The servo needs a lid underneath, 100,000 a year. It keeps dust out and holds the circuit board up. Take heights from the servo's underside.

The case above ends at 4.2 in a rim 40.2 x 20.2 with 1.1 mm walls. Four screws, 2 mm with heads 3.5 across and 1.4 high, clamp everything from below at ±17.8, ±7.8 from the centre. Each runs up through a column in the case's corner, 2.05 in radius round the screw and joined to both walls, which also ends at 4.2; the lid has to clear these columns above that height. Nothing may stand out underneath. The board is 35 x 17.4, its lower face at 5.0, and its parts need 3 mm clear below. Ledges in the case stop it from rising.

At one end a rubber lead seal sits in a notch in the case's rim. Its inner flange is 7.4 wide and reaches down to 3.5, and the lid has to press the seal shut. Assemblers shouldn't have to look which way round the lid goes.

A straight-pull moulding in PA6-GF30 does this without side cores. The floor is 1.2 mm thick, which leaves 3.8 mm under the board.

The corners are cut back to 1.5 mm above the base, so the 1.4 mm screw heads stay 0.1 mm inside. That leaves 2.7 mm of plastic under each head to take the clamping force.

A lip rises inside the case's rim to 4.8 with 0.1 mm of play at the walls. It locates the lid, makes the dust's way in longer, and stops 0.2 mm below the board, so the board cannot drop further than that from its ledges.

The lead seal's flange hangs below the seam, so the lid has a pocket 9.3 mm wide for it. I put one at both ends, and the lid then fits either way round. The price is a gap of that width in the lip at the far end. The plain edge at the seam closes the notch and squeezes the seal.

CAD program (build123d, mm):

```python
"""Bottom cover."""

import math
from build123d import *

UP = (Align.CENTER, Align.CENTER, Align.MIN)
LENGTH, WIDTH, CORNER_R = 40, 20, 1
WALL = 1.1
DRAFT = 0.6
BASE_SEAM = 4.2
FOOT_GROWTH = 0.1  # the middle case is drafted from its lower rim, which stands out this far
LIP_T, LIP_H, LIP_PLAY = 0.8, 0.8, 0.1
LEAD_IN = 0.3
INSIDE_R = 0.3
SCREW_X, SCREW_Y = 17.8, 7.8
SCREW_SEAT = 1.5
SCREW_HOLE = 2.2
COLUMN_CLEAR_R = 2.25
BLEND = 0.2
CASE_PLAY = 0.2
FLOOR, BASE_DRAFT = 1.2, 1
BASE_BEVEL, BASE_BEVEL_H = 0.4, 1.5
RECESS_R = 2.1
FLANGE_POCKET_W = 9.3  # for the grommet, at both ends, so that the cover fits either way round
BOARD_Z = 5


def level(z):
    return Plane.XY.offset(z)


def corner_column(z, reach_x, reach_y, radius):
    """The outline of the +x +y screw boss, run out into both walls."""
    with BuildSketch(level(z)) as column:
        with Locations((SCREW_X - radius, SCREW_Y - radius)):
            Rectangle(reach_x - SCREW_X + radius, reach_y - SCREW_Y + radius, align=Align.MIN)
        fillet(column.vertices().sort_by_distance((0, 0))[0], radius)
    return column.sketch


def four(sketch):
    """A corner's sketch, mirrored to all corners."""
    pair = sketch + sketch.mirror(Plane.XZ)
    return pair + pair.mirror(Plane.YZ)


SCREWS = [(sx * SCREW_X, sy * SCREW_Y) for sx in (-1, 1) for sy in (-1, 1)]

outer_l, outer_w = LENGTH + 2 * FOOT_GROWTH, WIDTH + 2 * FOOT_GROWTH
lip_l, lip_w = (size - 2 * (WALL + LIP_PLAY) for size in (outer_l, outer_w))
with BuildPart() as cover:
    with BuildSketch(level(BASE_SEAM)):
        RectangleRounded(outer_l, outer_w, CORNER_R + FOOT_GROWTH)
    extrude(amount=BASE_BEVEL_H - BASE_SEAM, taper=BASE_DRAFT)
    extrude(cover.faces().sort_by(Axis.Z)[0], BASE_BEVEL_H, taper=math.degrees(math.atan2(BASE_BEVEL, BASE_BEVEL_H)))
    fillet(cover.edges().group_by(Axis.Z)[0], LEAD_IN)
    # corners cut back for the screw heads
    extrude(four(corner_column(0, LENGTH, WIDTH, RECESS_R)), SCREW_SEAT, dir=(0, 0, 1), mode=Mode.SUBTRACT)
    # lip, which also keeps the board under its ledges
    with BuildPart() as lip:
        with Locations((0, 0, BASE_SEAM)):
            Box(lip_l, lip_w, BOARD_Z - BASE_SEAM - CASE_PLAY, align=UP)
        chamfer(lip.edges().group_by(Axis.Z)[-1], LEAD_IN)
        extrude(four(corner_column(BASE_SEAM, LENGTH, WIDTH, COLUMN_CLEAR_R)), LIP_H, dir=(0, 0, 1), mode=Mode.SUBTRACT)
    # room for the board's parts, and for the grommet's flange
    with BuildPart(mode=Mode.SUBTRACT) as room:
        with BuildSketch(level(BOARD_Z)) as plan:
            Rectangle(lip_l - 2 * LIP_T, lip_w - 2 * LIP_T)
            Rectangle(outer_l - 2 * WALL, FLANGE_POCKET_W)
            add(four(corner_column(0, LENGTH, WIDTH, RECESS_R + WALL)), mode=Mode.SUBTRACT)
            fillet([v for v in plan.vertices() if abs(v.X) > SCREW_X + 0.1 or abs(v.Y) > SCREW_Y + 0.1], INSIDE_R)
        extrude(amount=FLOOR - BOARD_Z, taper=DRAFT)
        fillet(room.edges().group_by(Axis.Z)[0], BLEND)
    with Locations((0, 0, BASE_SEAM)):
        Box(lip_l - 2 * LIP_T, lip_w - 2 * LIP_T, LIP_H, align=UP, mode=Mode.SUBTRACT)
        Box(LENGTH, FLANGE_POCKET_W, LIP_H, align=UP, mode=Mode.SUBTRACT)
    with Locations(*[(x, y, SCREW_SEAT) for x, y in SCREWS]):
        Cylinder(SCREW_HOLE / 2, BASE_SEAM - SCREW_SEAT, align=UP, mode=Mode.SUBTRACT)

result = cover.part
```
